The wheel nuts of an airliner's landing gear need a thread at each end of a plain tubular axle. This part provides it. Distances are from the axle's end face.

- The axle is hardened steel, 140 mm outside. Its bore is 80.5 mm for the last 95 mm. It may be cross-drilled there.
- The nut has an M100 x 2 thread and lies from 2 to 30 mm outside the end face.
- Lock screws from the nut enter the axle's end face, so the part must stay within 110 mm diameter.
- In a hard turn the wheel pulls the nut outward with up to 340 kN.
- It must never come loose in service.
- 160 a year.

The pull of 340 kN is too much to trust to a press fit alone. The plug is pressed 90 mm into the axle with 0.1 mm of interference, which centres it, and a hardened 20 mm pin across axle and plug takes the pull.

The pin lies 25 mm in from the end face. It is tight in the axle, while the plug's hole is 20.5 mm, so the pin still enters if the two holes are slightly out of line. It bears on 20.3 mm of plug wall at each side: 340,000 / (2 × 20.3 × 20) = 419 MPa, which 42CrMo4 bar stands without further hardening.

Outside, the M100 x 2 end is 36 mm long. Its first 5 mm is a relief, so that the thread can be cut cleanly up to the shoulder on the axle's end. A 40 mm bore saves about 1.2 kg.

The seat is ground and masked while the rest is zinc plated.

The part in CadQuery (millimetres):

```python
"""Axle plug."""

import cadquery as cq

TIGHT = 0.1
EDGE = 1
DOWEL_PLAY = 0.5
RELIEF = 5
PLUG_SEAT = 80.5
PLUG_BORE = 40
PLUG_DEPTH = 90
PLUG_THREAD = (100, 2, 36)
PLUG_PIN = 20
PLUG_PIN_AT = 25


def screw_end(thread, z, bore=0):
    """Corners of a male thread that rises from a shoulder at z, with its relief and lead."""
    d, pitch, length = thread
    r, root = d / 2, d / 2 - 0.75 * pitch
    return [(root, z), (root, z + RELIEF), (r, z + RELIEF), (r, z + length - pitch), (r - pitch, z + length), (bore / 2, z + length)]


seat = (PLUG_SEAT + TIGHT) / 2

blank = (
    cq.Workplane("XZ")
    .polyline([
        (PLUG_BORE / 2, -PLUG_DEPTH),
        (seat - EDGE, -PLUG_DEPTH),
        (seat, 3 - PLUG_DEPTH),
        (seat, 0),
        *screw_end(PLUG_THREAD, 0, PLUG_BORE),
    ])
    .close()
    .revolve(360, (0, 0, 0), (0, 1, 0))
)

pin_hole = (
    cq.Workplane("XZ")
    .center(0, -PLUG_PIN_AT)
    .circle((PLUG_PIN + DOWEL_PLAY) / 2)
    .extrude(PLUG_SEAT, both=True)
)

result = blank.cut(pin_hole)
```
